The board of a light indoor screen has a foam middle, 864.6 x 1,677.4 x 10 mm, which is too soft to carry bending or take a knock by itself. Design the layer that goes on each of its faces, under a 0.4 mm cloth. It must give the cloth a flat, smooth ground and make the board stiff. The finished board slides into a frame whose mouth is 12.4 mm wide, and needs about 0.8 mm of that for glue and play. The frame covers at least 5 mm of the board along every edge. Weight matters, since the screen is lifted by hand. There are two to a board, 36,000 a year.

Foam, two cloths and the play use 11.6 mm of the 12.4 mm mouth, which leaves 0.4 mm for each skin. Paperboard of that thickness is light and flat, and takes water-based glue that does not attack foam.

Its stiffness comes from the distance between the skins. Two 0.4 mm sheets held 10.4 mm apart have about 500 times the bending stiffness of the same two glued directly together.

It is cut on a flat bed to the foam's own outline, 864.6 x 1,677.4 mm, which is too large for an ordinary die. The cut edge needs no trim because the frame covers it. Card moves with humidity, by some 1.7 mm across the width at 0.2%, so the frame has to be able to follow.

The part in OpenSCAD (millimetres):

```openscad
// Skin.

$fn = 96;

HEIGHT = 1803;  // floor to the corners' tops
PITCH = 897;    // hinge to hinge
UPRIGHT_FACE = 22;
RAIL_FACE = 25;
CHANNEL = 8;
SLOT_IN = 5;
SKIN_T = 0.4;
BOARD_TOP_PLAY = 1.5;
GLUE_LINE = 1.5;
PROUD = 0.5;
BEAD_PITCH = 11.4;
FOOT_T = 4;
ARM_L = 80;
ARM_SLOPE = 5;
ARM_R = 16;
BOSS_H = 20;
SPACER_T = 6;
WASHER_T = 0.5;
CASTOR_H = 52;
ARCH = ARM_L * sin(ARM_SLOPE) + (2 * ARM_R + FOOT_T) * (1 - cos(ARM_SLOPE));
FRAME_Z = CASTOR_H + WASHER_T + BOSS_H + FOOT_T + ARCH + SPACER_T;  // underside of the bottom rail
FRAME_W = PITCH - BEAD_PITCH + 2 * SLOT_IN;
FRAME_H = HEIGHT - PROUD - FRAME_Z;
BOARD_W = FRAME_W - 2 * (UPRIGHT_FACE - CHANNEL + GLUE_LINE);
BOARD_H = FRAME_H - 2 * (RAIL_FACE - CHANNEL) - BOARD_TOP_PLAY;
thickness = SKIN_T;

linear_extrude(height = thickness)
    square([BOARD_W, BOARD_H], center = true);
```
